The front wall of a robot's electronics box is light foam board, 65 mm high, held to the deck only by two glued tabs. Hands knock it and pull at it whenever the lid comes off. Design a brace that keeps it square to the deck.

Take as datum the corner where the wall's inner face meets the deck, 38 mm to one side of the wall's middle. The wall rises from there at 90° and the deck runs back level. The battery begins 29 mm behind the wall. Its stop, an upright plate 16 mm high, begins 23.5 mm behind the wall and 2 mm to the side of the datum, toward the wall's middle. The lid lies 65 mm up. A sensor board on the wall ends 20 mm to the side of the datum, and the battery's leads need the space between.

The brace sees hand forces only. The room is dry. One per robot makes 25 a year.

Hand forces on a foam wall call for no more than a triangle of the same 4 mm foam board, cut with a sharp knife along with the wall. A laser would melt the polystyrene core back from its paper, leave a hollow edge that takes little glue, and could set the board alight. It glues on edge to both faces.

The wall tips about its foot, so the brace should reach high. It runs 56 mm up the wall, which is most of the 65 mm, and stays 9 mm below the lid. Along the deck it needs less, and the battery is near: 20 mm ends 9 mm short of it and 3.5 mm short of its stop.

Both ends of the slope stop at a blunt edge 4 mm wide. A feathered tip in foam board would crush and take no glue.

Standing on edge, the brace takes only 4 mm of width, so the battery's leads keep their space.

CAD program (CadQuery, mm):

```python
"""Gusset. X runs back along the deck and Y up the wall; the datum lies at mid-thickness, at (0, 0, 2)."""

import cadquery as cq

BOARD_T = 4
GUSSET = (20, 56)

foot, height = GUSSET
result = (
    cq.Workplane("XY")
    .polyline([(0, 0), (foot, 0), (foot, BOARD_T), (BOARD_T, height), (0, height)])
    .close()
    .extrude(BOARD_T)
)
```
